- Closes the front or rear end of a mobile robot's welded steel frame. One piece serves both ends.
- Datum: the middle of the beam, on its long axis.
- Two lengthwise beams, 25 mm square and level with it, butt against its inner face at ±143 mm; at the rear, so do dock posts at ±70 mm.
- 5 mm corner plates support its underside from 151 mm outwards on each side.
- An electronics tray lies flat on its top: M5 screws at ±92 mm.
- Cover sheets lie flat on its outer face: M5 screws at ±60 and ±170 mm, 0.5 mm above the axis.
- The body's corners are cut off at 45°, starting 230 mm from the middle.
- Worst load: the robot pushes a wall with 1,200 N. Two bumper stays under the beam, at ±100 mm, bring in 600 N each, 119.5 mm below the axis.
- Indoor use. 300 a year.

The push twists this beam more than it bends it, so I want a closed section. A 25 × 25 × 2 mm square tube in S235 matches the lengthwise beams, so the joints are flush above and below. Each half carries 600 N × 119.5 mm = 72 N m of twist, which gives about 34 MPa of shear in the wall.

The tube is sawn to 430 mm. Each end then rests on 64 mm of corner plate for welding, leaves 45 mm beyond the outer cover screw, and stays inside the cut corner.

A 2 mm wall holds only two and a half turns of M5 thread, so every screw gets a rivet nut. Its hole is 7 mm, countersunk to 9 mm, and the nut's head lies flush under the tray and covers. Four holes are in the outer face and two in the top. The pattern is symmetrical, so the same piece fits front and rear.

The part in build123d (millimetres):

```python
"""End beam."""

from typing import NamedTuple
from build123d import *

SHELL_TOP = 432
DECK_T = 3
RAIL_L = 800
RAIL_Y = 143
RAIL_PITCH = 106
RAIL_SCREWS = [k * RAIL_PITCH for k in (-3.5, -1.5, -0.5, 0.5, 1.5, 3.5)]
LEDGE_Z = SHELL_TOP - DECK_T
SIDE_Y = 306
END_X = 495
COVER_SCREW_Z, COVER_SCREW_X, END_SCREW_Y = 287, (235, 310, 385), (60, 170)  # behind the shell
DOCK_STAY_Z = (165, 297)
DOCK_SCREW_Z = (210, 255)
TUBE, TUBE_WALL, TUBE_R = 25, 2, 4
RIVET_NUT = (7, 9, 11)
FRAME_Z = 274
FRAME_TOP = FRAME_Z + TUBE
SIDE_BEAM_L, END_BEAM_L = 820, 430
OUTRIGGER_L = SIDE_Y - TUBE - RAIL_Y - TUBE / 2
CLIP_X = 290
TUB_SCREW_Y, TRAY_SCREW_Y, TRAY_END_Y, WING_SCREW_Y = 60, 113, 92, 47
PITCH = {3: 0.5, 4: 0.7, 5: 0.8, 6: 1, 10: 1.5}
UP = (Align.CENTER, Align.CENTER, Align.MIN)
X, Y, Z = Vector(1, 0, 0), Vector(0, 1, 0), Vector(0, 0, 1)
BOTH = (-1, 1)


class Drilled(NamedTuple):
    """A hole from `at`, along `way`. A tapped one has its thread's diameter as far as `thread`, and the core's beyond."""
    at: Vector
    way: Vector
    d: float
    depth: float
    thread: float = 0
    reamed: bool = False
    sink: float = 0
    blind: bool = False


def drill(holes):
    for hole in holes:
        with Locations(Plane(hole.at, z_dir=hole.way)):
            Cylinder(hole.d / 2, hole.thread or hole.depth, align=UP, mode=Mode.SUBTRACT)
            if 0 < hole.thread < hole.depth:
                Cylinder((hole.d - PITCH[hole.d]) / 2, hole.depth, align=UP, mode=Mode.SUBTRACT)
            if hole.sink:
                Cone(hole.sink / 2, 0, hole.sink / 2, align=UP, mode=Mode.SUBTRACT)


def tube(length, holes):
    with BuildPart() as part:
        with BuildSketch(Plane.YZ):
            RectangleRounded(TUBE, TUBE, TUBE_R)
            RectangleRounded(TUBE - 2 * TUBE_WALL, TUBE - 2 * TUBE_WALL, TUBE_R - TUBE_WALL, mode=Mode.SUBTRACT)
        extrude(amount=length / 2, both=True)
        drill(holes)
    return part.part


def in_wall(x, face, aside=(0, 0, 0)):
    """For a rivet nut, countersunk so that its head lies flush."""
    return Drilled(X * x + face * (TUBE / 2) + Vector(aside), -face, RIVET_NUT[0], TUBE_WALL, sink=RIVET_NUT[1])


def vent(x=0):
    return Drilled(Vector(x, -TUBE / 2, 0), Y, 4, TUBE_WALL)


def cover_hole(x):
    return in_wall(x, Y, aside=(0, 0, COVER_SCREW_Z - FRAME_Z - TUBE / 2))


TUBES = {
    "main beam": (2 * (END_X - TUBE), [vent()]),
    "side beam": (SIDE_BEAM_L, [cover_hole(side * x) for x in COVER_SCREW_X for side in BOTH]),
    "end beam": (END_BEAM_L, [*[cover_hole(side * y) for y in END_SCREW_Y for side in BOTH], *[in_wall(side * TRAY_END_Y, Z) for side in BOTH]]),
    "cross beam": (2 * RAIL_Y - TUBE, [in_wall(side * y, face) for y, face in ((TRAY_SCREW_Y, Z), (TUB_SCREW_Y, -Z)) for side in BOTH]),
    "outrigger": (OUTRIGGER_L, [in_wall(0, -Z), *[in_wall(side * WING_SCREW_Y, Z) for side in BOTH]]),
    "post": (LEDGE_Z - TUBE - FRAME_TOP, [vent()]),
    "top beam": (RAIL_L, [*[in_wall(x, Z) for x in RAIL_SCREWS], *[in_wall(side * CLIP_X, Y) for side in BOTH]]),
    "dock stay": (DOCK_STAY_Z[1] - DOCK_STAY_Z[0], [in_wall(sum(DOCK_STAY_Z) / 2 - z, Z) for z in DOCK_SCREW_Z]),
}

result = tube(*TUBES['end beam'])
```
